Six of these gears go into each drive unit, so plan for 1,200 a year. Each runs between an 18-tooth sun and a fixed 78-tooth ring, both module 1 with a 20 degree pressure angle and no profile shift. Its axis lies 24 mm from the sun's. It turns on a 10 mm pin through a drawn-cup needle bearing, 14 mm outside and 12 mm wide, which is pressed into it. The space between the carrier's faces is 17 mm and also holds two 1 mm thrust washers. At peak torque each of the two meshes pushes with 890 N, in either direction of travel, and the gear makes 260 turns a minute on its pin. It is greased for life. Each mesh should have 0.1 mm of play, half of it from this gear. Our shop cannot grind tooth flanks.

The centre distance fixes the teeth: 2 × 24 - 18 = 30, which also suits the ring, since 18 + 2 × 30 = 78.

The sun pushes one flank and the ring the other, so each tooth bends both ways in every turn. At 14.8 mm width and a form factor of 0.36, the root sees 890 / (14.8 × 0.36) = 167 MPa. I use 16MnCr5, hobbed and case-hardened, for a hard flank over a tough core. The flanks stay as hobbed; only the bore and both faces are ground.

The width leaves 0.2 mm of side play between the washers. The bore is 13.98 mm, which grips the thin needle cup and keeps it round. About 6.8 mm of metal remains between bore and tooth roots. Both ends of the bore are chamfered 0.5 mm to start the cup. Each tooth is cut 0.05 mm thin for the play.

The part in CadQuery (millimetres):

```python
"""Planet."""

import math
import cadquery as cq


def polar(radius, angle):
    return radius * math.cos(math.radians(angle)), radius * math.sin(math.radians(angle))


PRESS = 0.02  # grip of the bore on the needle bearing's cup
LEAD = 0.5
MODULE = 1
PRESSURE_ANGLE = 20
BACKLASH = 0.05
PLANET_TEETH = 30
NEEDLE_BEARING = (10, 14, 12)
PLANET_W = 14.8
PLANET_BORE = NEEDLE_BEARING[1] - PRESS


def tooth_flank(teeth):
    """(radius, angle from the tooth's middle) up one involute flank."""
    pitch, pressure = MODULE * teeth / 2, math.radians(PRESSURE_ANGLE)
    base, involute = pitch * math.cos(pressure), lambda a: math.tan(a) - a
    root = pitch - 1.25 * MODULE
    tip = pitch + MODULE
    thickness = MODULE * math.pi / 2 - BACKLASH
    angle = lambda r: math.degrees(thickness / (2 * pitch) + involute(pressure) - involute(math.acos(min(base / r, 1))))
    return [(r, angle(r)) for r in (root, base, (base + tip) / 2, tip)]


def gear_outline(teeth):
    """A tooth stands on +x."""
    flank, step = tooth_flank(teeth), 360 / teeth
    root, tip = flank[0][0], flank[-1][0]
    outline = cq.Workplane("XY").moveTo(*polar(root, -flank[0][1]))
    for k in range(teeth):
        middle = step * k
        rising, falling = [[polar(r, middle + side * a) for r, a in flank] for side in (-1, 1)]
        outline = (
            outline.lineTo(*rising[1])
            .threePointArc(rising[2], rising[3])
            .threePointArc(polar(tip, middle), falling[3])
            .threePointArc(falling[2], falling[1])
            .lineTo(*falling[0])
            .threePointArc(polar(root, middle + step / 2), polar(root, middle + step - flank[0][1]))
        )
    return outline.close()


planet = gear_outline(PLANET_TEETH).extrude(PLANET_W)
bore = cq.Workplane("XY").circle(PLANET_BORE / 2).extrude(PLANET_W)

# the bore's two rims are the only edges centred on the axis
result = (
    planet.cut(bore)
    .edges(cq.selectors.BoxSelector((-1, -1, -1), (1, 1, PLANET_W + 1)))
    .chamfer(LEAD)
)
```
